A small robot's base is a rectangular aluminium housing, 75 mm wide and 105 mm high, open at the front so that a fitter can reach the motor plugs inside. This part closes that opening against fingers and dropped screws, and comes off for service with the power off. The motor leads behind it carry 200 V, so the panel must be joined electrically to the housing, which is earthed. The opening is 63 mm wide and runs from 8 to 93.5 mm above the bench. Four M3 threads, 7 mm deep, lie in the front face at 33.5 mm on each side of the centreline, 4 and 101 mm above the bench. The housing stands flat on the bench. The part bears no load except handling, indoors; 300 are needed a year.

The part only has to cover a hole and come off easily, so a flat plate is enough. I laser-cut it from 1.5 mm 5052 sheet; there is no bend and no tool to pay for. It gets a clear conversion coating that conducts, not anodising, which would insulate it from earth. Its screws join it to the housing, whose four threads must be kept free of anodising. Before the power is first put on, an ohmmeter between the panel and the housing's earth terminal must show less than 0.1 ohm.

It is 75 mm wide, flush with the housing's sides, and 104.6 mm high. The 0.2 mm left at the bottom keeps its edge off the bench while the screws sit in the middle of their holes. The panel can drop by the same 0.2 mm on its screws, so the fitter holds it up while tightening them; then it can't hold the base up. It overlaps the housing by 6 mm at the sides, 7.8 mm below and 11.3 mm above.

The four holes are 3.4 mm, which lets M3 screws find their threads without filing. At least 2.1 mm of sheet remains between a hole and the edge. The corners have a 1 mm radius, so that they don't scratch hands.

CAD program (FreeCAD, mm):

```python
"""Front panel, drawn lying flat: x from the centreline, y is the height above the bench, z = 0 lies on the housing."""

import FreeCAD as App
import Part
from FreeCAD import Vector


def corners(dx, dy, x=0.0, y=0.0):
    return [(x - dx, y - dy), (x + dx, y - dy), (x + dx, y + dy), (x - dx, y + dy)]


CLEAR = {2: 2.4, 2.5: 2.9, 3: 3.4, 4: 4.5, 5: 5.5, 6: 6.6}
SHEET_T = 1.5
BASE_W = 75
BASE_H = 105
PANEL_HOLES = corners(33.5, 48.5, y=BASE_H / 2)
PANEL_GAP = 0.2

panel = Part.makeBox(BASE_W, BASE_H - 2 * PANEL_GAP, SHEET_T, Vector(-BASE_W / 2, PANEL_GAP, 0))
upright = [e for e in panel.Edges if e.BoundBox.ZLength > SHEET_T / 2]
panel = panel.makeFillet(1, upright)
holes = [Part.makeCylinder(CLEAR[3] / 2, SHEET_T + 2, Vector(x, y, -1)) for x, y in PANEL_HOLES]
panel = panel.cut(holes)

result = panel
Part.show(result)
```
